Design the surround that holds a touchscreen in a robot's sloping top. Datum: the outer face of the slope, at the middle of its opening.

The opening is 357 × 169 with 14.5 corners, in a skin 3 mm thick that can be reached from inside. Along the upper edge a second skin lies on the first and stands 3.2 above the datum.

The bought screen has a body of 232 × 148 × 16 and, at its front, a flange 6 wide and 2 thick. A foam gasket, 2 thick, goes under the flange and should end at 1.4. The back has four M4 threads at 75 × 75 and a plug of 30 × 20 in the middle. The screen weighs 0.66 kg and is pressed by fingers all day.

The slope is 30 degrees. Drips and disinfectant run over it. We need 200 a year.

It has a raised face in front, a flange and a deep pocket behind, and hollows to save material. A mould for that is hard to justify at 200 a year, so it is printed in PA12 powder, smoothed and painted.

The face is 356 × 168 and stands 4 mm above the slope, which clears the 3.2 mm skin along its upper edge. Behind the opening an 8 mm flange, 3 mm thick, is bonded to the inside of the skin all round and keeps drips out.

The screen's pocket is 233 × 149. Its floor lies 10.7 mm below the datum: 16 mm of body reach 5.3 mm up, 1.3 above the face. So the screen stops on the floor, which sets the gasket's squeeze, however hard the screws are pulled. The floor has to be stiff for that: at about 30 kPa the gasket's 3900 mm² push back with 120 N, and a 3 mm floor at 10.6, which yields 1 mm to about 200 N at the screws, would bend up to the screen by 0.3 mm, where the foam has eased to 60 N and the two balance. The gasket would then end near 1.7, squeezed by only 15%. So the floor is 6 mm thick. Eight times as stiff in itself, and still about four times on its 3 mm walls, it bends up by only about 0.1 mm, and its top is sunk by as much. The gasket ends at about 1.4, squeezed by nearly 30%. The screws are M4 × 12, and reach 6 mm into the screen. The floor has four 4.5 mm holes and a 50 × 40 window for the plug. Both ends are hollowed from behind, under a 3 mm face.

The model, in build123d:

```python
"""Console. Stands through the slope from inside, and is bonded to the inside of the skin all round by its flange."""

from build123d import *

WALL = 3
SEAM = 0.5
CONSOLE_L = 356
CONSOLE_W = 168
CONSOLE_R = 14
CONSOLE_RISE = 4
CONSOLE_FLANGE = 8
SCREEN_L, SCREEN_W, SCREEN_T, VESA, CONSOLE_END = 232, 148, 16, 75, 147
FOAM_SQUEEZED = 1.4
FLOOR_T, FLOOR_SUNK = 6, 0.1  # the pocket's floor: stiff against the gasket's push, and sunk by what it still bends up
CLEAR = {3: 3.4, 4: 4.5, 5: 5.5, 6: 6.6, 8: 9}


def four(x, y, about=(0, 0)):
    """The corners of a hole pattern, x and y to each side."""
    return [(about[0] + i * x, about[1] + k * y) for i in (-1, 1) for k in (-1, 1)]


def both_sides(x, ys):
    return [(side * x, y) for side in (1, -1) for y in ys]


def console_outline(more=0.0):
    with BuildSketch() as outline:
        RectangleRounded(CONSOLE_L + 2 * more, CONSOLE_W + 2 * more, CONSOLE_R + more)
    return outline.sketch


SCREEN_SEAT = CONSOLE_RISE + FOAM_SQUEEZED - SCREEN_T - FLOOR_SUNK  # the screen stops on the pocket's floor, which sets its gasket's squeeze


def screen_outline(more=0.0):
    with BuildSketch() as outline:
        RectangleRounded(SCREEN_L + 2 * more, SCREEN_W + 2 * more, 4.5 + more)
    return outline.sketch


with BuildPart() as console:
    extrude(Plane.XY.offset(-WALL) * console_outline(), amount=WALL + CONSOLE_RISE)
    fillet(console.edges().group_by(Axis.Z)[-1], 2.5)
    extrude(Plane.XY.offset(-WALL) * console_outline(CONSOLE_FLANGE), amount=-WALL)  # flange
    extrude(Plane.XY.offset(-WALL) * screen_outline(SEAM + WALL), amount=SCREEN_SEAT - FLOOR_T + WALL)
    extrude(Plane.XY.offset(SCREEN_SEAT) * screen_outline(SEAM), amount=SCREEN_T, mode=Mode.SUBTRACT)
    with BuildSketch(Plane.XY.offset(CONSOLE_RISE - WALL)):  # hollow ends
        with Locations(*both_sides(CONSOLE_END, [0])):
            RectangleRounded(52, CONSOLE_W - 4 * WALL, 8)
    extrude(amount=-4 * WALL, mode=Mode.SUBTRACT)
    with BuildSketch(Plane.XY.offset(SCREEN_SEAT)):  # VESA 75, and a window for the plug
        with Locations(*four(VESA / 2, VESA / 2)):
            Circle(CLEAR[4] / 2)
        RectangleRounded(50, 40, 6)
    extrude(amount=-FLOOR_T, mode=Mode.SUBTRACT)

result = console.part
```
